Design one double gear that serves three times in the reduction train of a palm-sized toy: 600,000 a year.

Each runs free on a fixed 1 mm steel pin, between two bearing faces 3.45 mm apart. Measure from the first face:
- It is driven by an 8-tooth pinion at 6.6 mm centres, which covers 0.1 to 1.6 mm.
- It drives either a 36-tooth wheel at 6.6 mm centres, from 1.95 to 3.15 mm, or a 42-tooth wheel at 7.5 mm, from 1.95 to 3.35 mm.

Teeth are module 0.3, 20 degrees. Mating pinions are shifted by +0.4 module, mating wheels by −0.4. The step from the driving pinion to this gear must be 4.5:1.

The first gear turns at about 5,100 rpm, lightly loaded. The last carries up to 6 N mm for a moment if the motor stalls. There is grease and some dust, and the toy should be quiet.

A 4.5:1 step from 8 teeth needs 36, so the part is a 36-tooth wheel with an 8-tooth pinion, moulded in one piece in PA6, which runs quietly on greased steel.

The wheel is 1.2 mm wide and lies within the driving pinion. The small pinion goes on for 1.9 mm and covers either driven wheel. A 3.2 mm collar, 0.15 mm high, carries the thrust and keeps the web off the gearbox. That makes 3.25 mm overall and leaves 0.2 mm of end play. The bore is 1.1 mm.

The pinion is the weak place. Its shift brings the root to 0.45 mm thick. In a stall, 6 N mm at 1.2 mm radius is 5 N. At a tooth tip, 0.645 mm above the root and with 1.4 mm in mesh, this gives about 69 MPa. Dry PA6 just bears that and moist PA6 does not, so the stall needs a test.

The gate sits in a dimple 0.3 mm deep in the web, so its scar can't rub.

CAD program (CadQuery, mm):

```python
"""Compound gear.

z = 0 is the face of the web on the collar's side. With the end play halved, the first bearing face lies at z = -0.25.
"""

import math
import cadquery as cq


def step(start, length, angle):
    """The place that lies a length from start, in the direction of an angle."""
    return (start[0] + length * math.cos(math.radians(angle)), start[1] + length * math.sin(math.radians(angle)))


MODULE, PRESSURE_ANGLE, BACKLASH = 0.3, 20, 0.02  # the play of the bores adds to the backlash
PINION_TEETH = 8
WHEEL_TEETH = 36
SHIFT = 0.4  # added to the pinion, taken from the wheel
WHEEL_WIDTH = 1.2
PINION_WIDTH = 1.9
THRUST_COLLAR = 0.15
GEAR_BORE = 1.1
DIMPLE_D, DIMPLE = 0.8, 0.3  # sinks the scar of each gear's gate below its running face
COMPOUND_GATE = (3.2, 0, 0)


def tip_radius(teeth):
    return MODULE * (teeth / 2 + (0.9 + SHIFT if teeth < 17 else 1 - SHIFT))


def gear_face(teeth):
    """Involute teeth, the first on the x axis."""
    shift, angle = SHIFT if teeth < 17 else -SHIFT, math.radians(PRESSURE_ANGLE)
    pitch = MODULE * teeth / 2
    base, root, tip = pitch * math.cos(angle), pitch - MODULE * (1.25 - shift), tip_radius(teeth)
    thick = MODULE * (math.pi / 2 + 2 * shift * math.tan(angle)) - BACKLASH
    foot = base if base > root + 0.05 else root
    middle = (foot + tip) / 2

    def flank(radius, tooth, way):
        roll = math.acos(min(base / radius, 1))
        half = thick / (2 * pitch) + math.tan(angle) - angle - math.tan(roll) + roll
        return step((0, 0), radius, 360 * tooth / teeth + way * math.degrees(half))

    outline = cq.Workplane("XY").moveTo(*flank(foot, 0, -1))
    for k in range(teeth):
        outline = (
            outline.threePointArc(flank(middle, k, -1), flank(tip, k, -1))
            .lineTo(*flank(tip, k, 1))
            .threePointArc(flank(middle, k, 1), flank(foot, k, 1))
        )
        if foot > root:
            outline = outline.lineTo(*flank(root, k, 1))
        outline = outline.lineTo(*flank(root, k + 1, -1))
        if foot > root:
            outline = outline.lineTo(*flank(foot, k + 1, -1))
    return outline.close()


wheel = gear_face(WHEEL_TEETH).extrude(WHEEL_WIDTH)
pinion = gear_face(PINION_TEETH).extrude(WHEEL_WIDTH + PINION_WIDTH)
collar = cq.Workplane("XY").circle(1.6).extrude(-THRUST_COLLAR)
bore = cq.Workplane("XY").circle(GEAR_BORE / 2).extrude(5, both=True)
dimple = cq.Workplane("XY", origin=COMPOUND_GATE).circle(DIMPLE_D / 2).extrude(DIMPLE)

result = wheel.union(pinion).union(collar).cut(bore).cut(dimple)
```
